The hub joins a combat robot's tyre, its bearings and its belt drive. One design serves all four corners, 400 a year, without moulds. Axial positions in mm start at the tyre's inner face, positive outward.

- Tyre: rubber, 0 to 18, relaxed bore 66.4, with a 69 diameter recess 1.2 wide at each edge.
- Bearings: two 686 (6 x 13 x 5), at -1.5 to 3.5 and 13 to 18.
- Belt: 3 mm round-tooth, 64 teeth, 4 wide, centred at -8.5 or -2.8 depending on the corner. Its 16-tooth motor pulley is flanged and sits 62.74 away. The wheel must slide into a belt already in place.
- A fixed sleeve, up to 16.5 diameter, reaches in from the belt side to -2.5.
- Loads: 1.1 N m from the belt, 200 N on the rim in a landing.
- Light as possible.

A 64-tooth belt on 62.74 mm centres with 16 teeth at the motor needs 28 teeth here. I print the pulley and wheel as one PA12 piece, so no joint has to carry the torque.

The toothed part is 10.8 mm long and covers both belt positions, so one hub fits every corner. It has no flange, since the motor pulley guides the belt, and a small lead-in helps it enter. Its 18.5 mm inside clears the fixed sleeve by 1 mm.

The 67 mm rim is hollow: a 1.6 mm wall, 1.2 mm side webs and six thin spokes around a 17 mm boss. Six 15 mm holes in the outer web let loose powder out of the cells. A 69 mm lip at each edge holds the tyre sideways.

Both bearing seats are bored after printing for a light press fit. The thin rim still needs a drop test at 200 N.

The part in build123d (millimetres):

```python
"""Wheel hub. The tyre's inner face is z = 0; the pulley, wide enough for either belt, lies below it."""

import math
from build123d import *

TYRE_W = 18
TYRE_Y = 83.5  # the tyre's inner face, from the robot's centre line
RIM_D, RIM_WALL, RIM_WEB = 67, 1.6, 1.2  # hollow hub
LIP_D, LIP_W = 69, 1.2  # a lip at each edge of the rim keeps the tyre on
SPOKES, HUB_BOSS_D, HUB_BORE = 6, 17, 10.5
POWDER_HOLE_D, POWDER_HOLE_R = 15, 20  # empty the hub's cells
WHEEL_BEARING = (6, 13, 5, 8.2)  # 686: bore, outside, width, inner ring
BREAK = 0.4  # lead-in of the bearing seats, on the radius
GRIP = 0.05  # a bearing's seat is this much under the bearing, on the diameter
SHOULDER_Y = 82
SLEEVE_ROOM = 18.5
BELT_PITCH = 3
BELT_LAND = 0.38
GROOVE_W, GROOVE_DEPTH = 2.1, 1.3
MOTOR_TEETH, WHEEL_TEETH = 16, 28
MOTOR_PR, WHEEL_PR = (n * BELT_PITCH / (2 * math.pi) for n in (MOTOR_TEETH, WHEEL_TEETH))
PULLEY_Y = 71.5
PULLEY_FLANGE = 1.2
TRACK_Y = PULLEY_Y + PULLEY_FLANGE
WHEEL_PULLEY_L, PULLEY_LEAD = TYRE_Y - TRACK_Y, 0.3  # a wheel's pulley has no flange, and slides into its belt
UP = (Align.CENTER, Align.CENTER, Align.MIN)
DOWN = (Align.CENTER, Align.CENTER, Align.MAX)


def pulley_face(teeth):
    """HTD 3M pulley, a groove along +x."""
    r = teeth * BELT_PITCH / (2 * math.pi) - BELT_LAND
    with BuildSketch() as face:
        Circle(r)
        with PolarLocations(r, teeth):
            SlotOverall(2 * GROOVE_DEPTH, GROOVE_W, mode=Mode.SUBTRACT)
    return face.sketch


teeth = pulley_face(WHEEL_TEETH)
with BuildPart() as pulley:
    Cylinder(WHEEL_PR - BELT_LAND, WHEEL_PULLEY_L, align=DOWN)
    chamfer(pulley.edges().sort_by(Axis.Z)[0], PULLEY_LEAD)
    extrude(teeth, amount=-WHEEL_PULLEY_L, mode=Mode.INTERSECT)
with BuildPart() as hub:
    Cylinder(RIM_D / 2, TYRE_W, align=UP)
    with Locations((0, 0, 0), (0, 0, TYRE_W - LIP_W)):
        Cylinder(LIP_D / 2, LIP_W, align=UP)
    with BuildSketch(Plane.XY.offset(RIM_WEB)):
        Circle(RIM_D / 2 - RIM_WALL)
        Circle(HUB_BOSS_D / 2, mode=Mode.SUBTRACT)
        with PolarLocations(RIM_D / 4, SPOKES):
            Rectangle(RIM_D / 2, RIM_WEB, mode=Mode.SUBTRACT)
    extrude(amount=TYRE_W - 2 * RIM_WEB, mode=Mode.SUBTRACT)
    with Locations((0, 0, TYRE_W)):
        with PolarLocations(POWDER_HOLE_R, SPOKES, 180 / SPOKES):
            Hole(POWDER_HOLE_D / 2, 2 * RIM_WEB)
    add(pulley.part)
    with Locations((0, 0, -WHEEL_PULLEY_L)):
        Cylinder(SLEEVE_ROOM / 2, SHOULDER_Y - TRACK_Y, align=UP, mode=Mode.SUBTRACT)
    for end in (Plane.XY.offset(TYRE_W), Plane.YX.offset(TYRE_Y - SHOULDER_Y)):  # seats for two 686 bearings
        with Locations(end):
            CounterBoreHole(HUB_BORE / 2, (WHEEL_BEARING[1] - GRIP) / 2, WHEEL_BEARING[2])
            CounterSinkHole(HUB_BORE / 2, WHEEL_BEARING[1] / 2 + BREAK, counter_sink_angle=90)

result = hub.part
```
